- Carries the far half of a gear rack on a robot track's side beam, and sets the rack's height and line.
- Datum: x = 0 at the beam's inner face, positive outward; y = 0 where the near half's seat ends; z = 0 on the beam's top, which is flat from x = 10.
- Rack: 29 x 29, underside at z = 20, back at x = 3, teeth inward. M8 screws at x = -6, every 125 from y = 62.5 to 2,062.5; dowels of 8 at y = 90, 160, 1,090, 1,160 and 2,090.
- Rack cover: rests at z = 25; M4 screws at x = 28, y = 241.25 to 1,006.25 and 1,078.75 to 2,098.75, every 255.
- End plate at y = 2,135. The drive pinion sweeps everything inside x = -20; a rail's seat begins at x = 58.
- Tooth load: 8.1 kN along y, 3.1 kN outward, 2.9 kN up or down.
- Oil drips here. 200 a year.

The rack must lie straight over 2 m, on a beam that welding has distorted. So the seat is a plain S235 flat bar of 50 x 25, welded on first and machined afterwards.

The inner 18 mm are milled down from 25 to 20. That leaves a 5 mm shoulder at x = 3, against which the pinion's 3.1 kN press the rack's back. The remaining 32 mm keep their full height and carry the cover.

The bar overhangs the beam by 15 mm. This brings it under the rack's screws, and their M8 holes run right through and come out beside the beam's wall. Its edge stays 5 mm clear of the pinion.

The 17 screws clamp the rack, and the five dowel holes are reamed through together with the rack's, only once the rack is set and screwed down. Two dowels alone would take the 8.1 kN at 8,100 / (2 x 50) = 81 MPa. The nine M4 holes for the cover are blind, 9 mm deep. Paint covers the faces that aren't machined.

The part in CadQuery (millimetres):

```python
"""Far rack seat. Here x = 0 is the bar's inner edge, which is x = -15 in the brief; y and z are the brief's."""

import cadquery as cq

INNER_L = 4370
MID = 2200
BED_LOW = 40
FAR_END = MID + INNER_L / 2
BEAM_H = 200
BEAM_TOP = BED_LOW + BEAM_H
MODULE = 3
PITCH_X, RACK_Z, RACK_SIZE, RACK_START, RACK_LENGTHS = 275, 260, 29, 25, (350, 1000, 1000, 1000, 1000)
RACK_BACK = PITCH_X - MODULE + RACK_SIZE
RACK_HOLE_X = RACK_BACK - 9
RACK_HOLE_PITCH = 125
RACK_DOWEL_EDGE = 35
RACK_SEAT_IN, RACK_SEAT_W, RACK_SEAT_T, RACK_SEAT_JOINT = 283, 50, 25, 2250
GUARD_SCREW_X = 326
GUARD_PITCH = 255
GUARDS = 4
COARSE = {4: 0.7, 5: 0.8, 6: 1, 8: 1.25, 10: 1.5, 12: 1.75, 16: 2}


def row(count, pitch, middle=0):
    return [middle + (k - (count - 1) / 2) * pitch for k in range(count)]


GUARD_Y = row(GUARDS, INNER_L / GUARDS, MID)
GUARD_SCREW_Y = [y for guard in GUARD_Y for y in row(5, GUARD_PITCH, guard)]
RACK_RUNS = [(RACK_START + sum(RACK_LENGTHS[:k]), length) for k, length in enumerate(RACK_LENGTHS)]
RACK_SCREW_Y = [start + (k + 0.5) * RACK_HOLE_PITCH for start, length in RACK_RUNS for k in range(round(length / RACK_HOLE_PITCH))]
RACK_DOWEL_Y = [start + y for start, length in RACK_RUNS for y in (RACK_DOWEL_EDGE, length // RACK_HOLE_PITCH * RACK_HOLE_PITCH - RACK_DOWEL_EDGE)]


def rack_seat(start, end):
    length = end - start
    level = RACK_Z - BEAM_TOP
    shoulder = RACK_BACK - RACK_SEAT_IN
    rack_holes = [(RACK_HOLE_X - RACK_SEAT_IN, y - start) for y in RACK_SCREW_Y + RACK_DOWEL_Y if start < y < end]
    guard_holes = [(GUARD_SCREW_X - RACK_SEAT_IN, y - start) for y in GUARD_SCREW_Y if start < y < end]

    bar = cq.Workplane("XY").box(RACK_SEAT_W, length, RACK_SEAT_T, centered=False)
    bar = bar.cut(
        cq.Workplane("XY", origin=(0, 0, level)).box(shoulder, length, RACK_SEAT_T, centered=False)
    )
    return (
        bar
        .copyWorkplane(cq.Workplane("XY", origin=(0, 0, level)))
        .pushPoints(rack_holes)
        .hole(8, level)
        .copyWorkplane(cq.Workplane("XY", origin=(0, 0, RACK_SEAT_T)))
        .pushPoints(guard_holes)
        .hole(4, 9)
        .pushPoints(guard_holes)
        .hole(4 - COARSE[4], 9 + 3 * COARSE[4])
    )


result = rack_seat(RACK_SEAT_JOINT, FAR_END)
```
